- One of two upright walls of an AGV's lift tower; 1,000 a year.
- Datum: vehicle's middle, x forward, z from ground, mm. Inner face at y = −42.
- Load: 3.2 kN down, 525 N m sideways through its rails.
- Base plate z = 27: M6 at x = ±106, ±222; dowel −200 (under the opposite wall, 200).
- Deck underside z = 152: M6 at x = −34, 34, 205; dowel −20.
- End walls x = ±240, with 4 mm weld fillets at the foot.
- Rails on the outside, x = ±126: 23 wide, z 28–203, seat at y = −51; M6 at z = 50, 80, 110, 140, 170.
- Cross webs behind the rails: M6 at z = 65, 125, and at 50, 80, 110, 140 for the rail screws, which pass through the wall.
- Yokes pass through at x = ±72: 40 wide, z 36–61, rising 60.
- Lift gearbox's neck passes through, with its 60 square motor flange: x = 192, z = 82.
- Carriage underside: lowest 193. The opposite wall takes the same outline; there the neck of the carriage's drive, 54 round, crosses above the wall at x = −184, z = 93, lowest 66.
- Camera lead, through the opposite wall only: 5 thick, x = 0, z = 144.

The rails need a true seat, so the cheek is milled from 12 mm 6061-T6, light and quick to cut. Both rail seats are 3 mm deep, which leaves 9 mm behind them. The front seat's rear shoulder fixes its rail. All other sides have 0.6 mm of play, so the second rail can align itself before it is tightened.

The cheek reaches x = ±237, 3 mm short of the end walls, and 3 mm chamfers at its foot clear the weld fillets. The outline serves both walls, so the tail drops to z = 62 for the drive on the opposite side.

Two windows let the yokes through. Their tops end 1 mm above the yokes' highest place, and the 32 mm posts behind the rails end at z = 192, 1 mm below the carriage. So the cheek itself is the hard stop at both ends of the stroke. A third window passes the gearbox's neck and flange, a fourth saves weight, and the notch in the top edge is for the camera's lead on the opposite side.

The model, in CadQuery:

```python
"""Right cheek, lying flat: x is the brief's x, y its height z, and z runs outward from the inner face (the brief's y = -42)."""

import cadquery as cq

FLOOR_Z = 27
SERVO_SIDE = 60  # 60 frame
LIFT_GEARBOX_DROP = 70  # from its face to the motor's axis
STROKE, OVERRUN = 60, 1
NUT_Z = 26
NUT_FLANGE = 10
YOKE_T = 25
YOKE_ARM = 40
PLATE_T = 12
CHEEK_END = 237
CHEEK_TAIL = 62
SEAT_DEPTH = 3
SEAT_PLAY = 0.6
CHEEK_RELIEF = 3  # chamfer at both ends of a cheek's foot, over the bulkheads' 4 mm fillet welds
CROSS_SCREWS = (65, 125)
LIFT_DECK_Z = 152
GUIDE_X = (-126, 126)
GUIDE_Z = 28
GUIDE_HOLES = (22, 52, 82, 112, 142)
GUIDE_POST = 32
RAIL_WIDTH = 23
CHEEK_FEET = (-222, -106, 106, 222)
DECK_SCREWS = (-34, 34, 205)
FOOT_DOWEL_X, DECK_DOWEL_X = 200, -20
GEAR_MODULE = 2
SCREW_GEAR_TEETH, IDLER_TEETH, LIFT_PINION_TEETH = 48, 24, 24
CAMERA_NOTCH = (8, 137)
CARRIAGE_Z = 193
YOKE_Z = NUT_Z + NUT_FLANGE
SIDE_Z = YOKE_Z + YOKE_T
SEAT_T = PLATE_T - SEAT_DEPTH
SCREW_X = GEAR_MODULE * (SCREW_GEAR_TEETH + IDLER_TEETH) / 2
LIFT_GEAR_X = 2 * SCREW_X + GEAR_MODULE * (IDLER_TEETH + LIFT_PINION_TEETH) / 2
SCREW = 6  # M6 throughout
PITCH = 1
CLEARANCE = 6.6
COUNTERSINK = 2.24  # ISO 10642 head, times the thread


def edge(y, way, z):
    """The edge of a flat piece at y, looking along way; places on it are (x, 0)."""
    return cq.Workplane(cq.Plane(origin=(0, y, z), xDir=(1, 0, 0), normal=(0, way, 0)))


def pane(us, vs, r):
    """A window's block with round corners, as thick as the plate."""
    return (
        cq.Workplane("XY")
        .center((us[0] + us[1]) / 2, (vs[0] + vs[1]) / 2)
        .rect(us[1] - us[0], vs[1] - vs[0])
        .extrude(PLATE_T)
        .edges("|Z")
        .fillet(r)
    )


def dowel_hole(x, y, way, d, depth):
    """A dowel hole with a drill point, into the edge at y that looks along way."""
    return (
        cq.Workplane("XY", origin=(x, y, PLATE_T / 2))
        .polyline([(0, 0), (d / 2, 0), (d / 2, -way * depth), (0, -way * (depth + 0.3 * d))])
        .close()
        .revolve(360, (0, 0, 0), (0, 1, 0))
    )


# The rail posts stop the carriage below. At the opposite wall, the tail stays under the carriage's drive, and the notch passes the camera's lead.
(rear, front), (half, notch), post, stop = GUIDE_X, CAMERA_NOTCH, GUIDE_POST / 2, CARRIAGE_Z - OVERRUN
foot = [
    (-CHEEK_END, FLOOR_Z + CHEEK_RELIEF), (CHEEK_RELIEF - CHEEK_END, FLOOR_Z),
    (CHEEK_END - CHEEK_RELIEF, FLOOR_Z), (CHEEK_END, FLOOR_Z + CHEEK_RELIEF),
]
corners = [  # x, y, corner radius
    (CHEEK_END, LIFT_DECK_Z, 14),
    (front + post, LIFT_DECK_Z, 5.5), (front + post, stop, 3), (front - post, stop, 3), (front - post, LIFT_DECK_Z, 5.5),
    (half, LIFT_DECK_Z, 2), (half, notch, 5.5), (-half, notch, 5.5), (-half, LIFT_DECK_Z, 2),
    (rear + post, LIFT_DECK_Z, 5.5), (rear + post, stop, 3), (rear - post, stop, 3),
    (rear - post, CHEEK_TAIL, 25), (-CHEEK_END, CHEEK_TAIL, 6),
]
part = cq.Workplane("XY").polyline(foot + [(x, y) for x, y, r in corners]).close().extrude(PLATE_T)
for x, y, r in corners:
    part = part.edges(cq.selectors.NearestToPointSelector((x, y, PLATE_T / 2))).fillet(r)

# For the yokes, which the windows' tops stop above; for the lift motor; and one that lightens.
slot, motor_half, motor_z = YOKE_ARM / 2 + 6, SERVO_SIDE / 2 + 1.5, LIFT_DECK_Z - LIFT_GEARBOX_DROP
for x in (-SCREW_X, SCREW_X):
    part = part.cut(pane((x - slot, x + slot), (YOKE_Z - 2 * OVERRUN, SIDE_Z + STROKE + OVERRUN), 5))
part = part.cut(pane((LIFT_GEAR_X - motor_half, LIFT_GEAR_X + motor_half), (motor_z - motor_half, motor_z + motor_half), 5))
part = part.cut(pane((-24, 24), (56, 112), 14))

# Seats in the top face, open at both ends. Only the front one has a reference shoulder, at its rear.
rail_half = RAIL_WIDTH / 2
for start, end in (
    (rear - rail_half - SEAT_PLAY, rear + rail_half + SEAT_PLAY),
    (front - rail_half, front + rail_half + SEAT_PLAY),
):
    part = part.cut(
        cq.Workplane("XY", origin=(start, FLOOR_Z - 15, SEAT_T))
        .box(end - start, CARRIAGE_Z + 7 - (FLOOR_Z - 15), SEAT_DEPTH, centered=False)
    )

# Guide screws, tapped guide tips and the web's countersunk screws, from the seats
seat_plane = cq.Workplane("XY", origin=(0, 0, SEAT_T))
guides = [(x, GUIDE_Z + z) for x in GUIDE_X for z in GUIDE_HOLES[:-1]]
guide_tips = [(x, GUIDE_Z + GUIDE_HOLES[-1]) for x in GUIDE_X]
web = [(x, z) for x in GUIDE_X for z in CROSS_SCREWS]
part = part.copyWorkplane(seat_plane).pushPoints(guides).hole(CLEARANCE)
part = part.copyWorkplane(seat_plane).pushPoints(guide_tips).hole(SCREW)
part = part.copyWorkplane(seat_plane).pushPoints(web).cskHole(CLEARANCE, COUNTERSINK * SCREW, 90)

# Blind tapped holes in the foot and under the deck, each with its deeper tap drill
for plane, xs in (
    (edge(FLOOR_Z, -1, PLATE_T / 2), CHEEK_FEET),
    (edge(LIFT_DECK_Z, 1, PLATE_T / 2), DECK_SCREWS),
):
    places = [(x, 0) for x in xs]
    part = part.copyWorkplane(plane).pushPoints(places).hole(SCREW, 16)
    part = part.copyWorkplane(plane).pushPoints(places).hole(SCREW - PITCH, 16 + 3 * PITCH)

# Dowels
for x in (-FOOT_DOWEL_X, FOOT_DOWEL_X):
    part = part.cut(dowel_hole(x, FLOOR_Z, -1, 6.2, 12))
part = part.cut(dowel_hole(DECK_DOWEL_X, LIFT_DECK_Z, 1, 6.1, 8))

result = part
```
